We need 2,000 finger levers a year for the iris of a microscope condenser, each mounted on a turning ring whose flat top face spans 22 to 37 mm in diameter and has two M2 tapped holes, 45 degrees apart at 14.5 mm radius. Measured from that face, the lever leaves a body of 27.5 mm radius through a slot from 0.4 mm below to 1.4 mm above, with 3.2 mm of headroom inside 17 mm radius; the ring can lift 0.2 mm, and the slot's flat ends, 2 mm outside two radii 88 degrees apart, stop the lever. It must keep the 22 mm light opening free, stay within 42 mm of the axis, move with under 2 N and survive a 50 N sideways shove near its tip against either stop, indoors and wiped with ethanol.

A flat part fits this slot, so the lever is laser-cut from 1 mm spring steel, tumbled and blackened; 2,000 a year doesn't call for a die. One millimetre leaves 0.4 mm of air above and below, and 0.2 mm above when the ring lifts.

The arm is 4 mm wide because the stops stand 2 mm off the radii: its straight flanks then land flat on them. It reaches 37.8 mm from the axis, which gives a finger 10.3 mm outside the body. A 50 N shove 2 mm from the tip acts 8.4 mm beyond the slot's mouth. That is 420 N mm on a 4 x 1 mm section, or 158 MPa, which spring steel carries easily.

The root is a 5 mm wide arc with two 2.2 mm holes for M2 screws, 11.1 mm apart, so the lever can't twist on the ring. Its inner edge, at 12 mm radius, clears the light opening by 1 mm. Fillets of 1 mm ease the corners between arc and arm.

The part in FreeCAD (millimetres):

```python
"""Iris lever."""

from math import cos, radians, sin

import FreeCAD as App
import Part
from FreeCAD import Vector

BLADES = 8
LEVER_R, LEVER_W, LEVER_T, LEVER_TIP = 37.8, 4, 1, 1.7
LEVER_ROOT_W, LEVER_SCREW_R, LEVER_CLEAR = 5, 14.5, 2.2


def polar(r, angle, z=0):
    return Vector(r * cos(radians(angle)), r * sin(radians(angle)), z)


LEVER_HOLES = [polar(LEVER_SCREW_R, side * 180 / BLADES) for side in (-1, 1)]

# Curved root with round ends
half = 180 / BLADES
inner = LEVER_SCREW_R - LEVER_ROOT_W / 2
outer = LEVER_SCREW_R + LEVER_ROOT_W / 2
low_end = LEVER_HOLES[0] + polar(LEVER_ROOT_W / 2, -half - 90)
high_end = LEVER_HOLES[1] + polar(LEVER_ROOT_W / 2, half + 90)
root = Part.Wire([
    Part.Arc(polar(outer, -half), polar(outer, 0), polar(outer, half)).toShape(),
    Part.Arc(polar(outer, half), high_end, polar(inner, half)).toShape(),
    Part.Arc(polar(inner, half), polar(inner, 0), polar(inner, -half)).toShape(),
    Part.Arc(polar(inner, -half), low_end, polar(outer, -half)).toShape(),
])
lever = Part.Face(root).extrude(Vector(0, 0, LEVER_T))

arm = Part.makeBox(LEVER_R - LEVER_SCREW_R, LEVER_W, LEVER_T,
                   Vector(LEVER_SCREW_R, -LEVER_W / 2, 0))
lever = lever.fuse(arm).removeSplitter()

# Upright edges where the arm leaves the root, then those at the tip
corners = [e for e in lever.Edges
           if abs(e.CenterOfMass.z - LEVER_T / 2) < 0.001
           and abs(abs(e.CenterOfMass.y) - LEVER_W / 2) < 0.001
           and e.CenterOfMass.x < LEVER_R - 1]
lever = lever.makeFillet(LEVER_T, corners)
tip = [e for e in lever.Edges
       if abs(e.CenterOfMass.z - LEVER_T / 2) < 0.001
       and abs(e.CenterOfMass.x - LEVER_R) < 0.001]
lever = lever.makeFillet(LEVER_TIP, tip)

for hole in LEVER_HOLES:
    lever = lever.cut(Part.makeCylinder(LEVER_CLEAR / 2, LEVER_T + 2, hole - Vector(0, 0, 1)))

result = lever
Part.show(result)
```
